Inside the end of a square carbon tube, 17 mm across its bore with a 1.5 mm wall, something must take the threads of three M3 countersunk screws that come up through a 3 mm motor plate and the tube's wall. The screws are 10 mm long over their heads and stand in line along the tube at 21 mm pitch, the middle one 30 mm from the tube's open end, which is the only way in and leaves no room for a spanner. A lift motor below twists the joint with up to 7.9 N m about the middle screw; an aircraft has four such joints, so 240 pieces are needed a year.

Three loose nuts could not be held from outside, so one plate carries all three threads and cannot turn in the tube. It is 14 mm wide and 54 mm long with 3 mm corners, and slides in freely through the 17 mm bore.

Behind the motor plate and the tube's wall, 10 − 3 − 1.5 = 5.5 mm of screw is left. A thickness of 5 mm uses nearly all of it and gives ten turns of M3 thread. The outer screws take the twist as a couple: 7.9 N m / 0.042 m = 188 N each, or 188 / (3 × 5) = 13 MPa of bearing pressure in the plate.

I cut it by laser from 6061 sheet, then drill and tap it. It is anodised, because bare aluminium corrodes against carbon.

CAD program (build123d, mm):

```python
"""Nut plate."""

from build123d import *

NUT_PLATE, MOUNT_SCREWS = (14, 54, 5), (-21, 0, 21)  # inside the boom tube
ADD = Mode.ADD
CUT = Mode.SUBTRACT
HERE = Location()


def post(d, z0, z1, at=HERE, mode=ADD):
    """A cylinder on the z axis of a place."""
    with Locations(at * Pos(0, 0, (z0 + z1) / 2)):
        Cylinder(d / 2, abs(z1 - z0), mode=mode)


def slab(width, length, z0, z1, r, at=HERE, mode=ADD):
    """A plate with round corners."""
    with BuildSketch(Plane(at * Pos(0, 0, z0)), mode=Mode.PRIVATE) as outline:
        RectangleRounded(width, length, r)
    extrude(outline.sketch, z1 - z0, mode=mode)


with BuildPart() as plate:
    slab(*NUT_PLATE[:2], 0, NUT_PLATE[2], 3)
    for y in MOUNT_SCREWS:
        post(3, 0, NUT_PLATE[2], Pos(0, y, 0), CUT)

result = plate.part
```
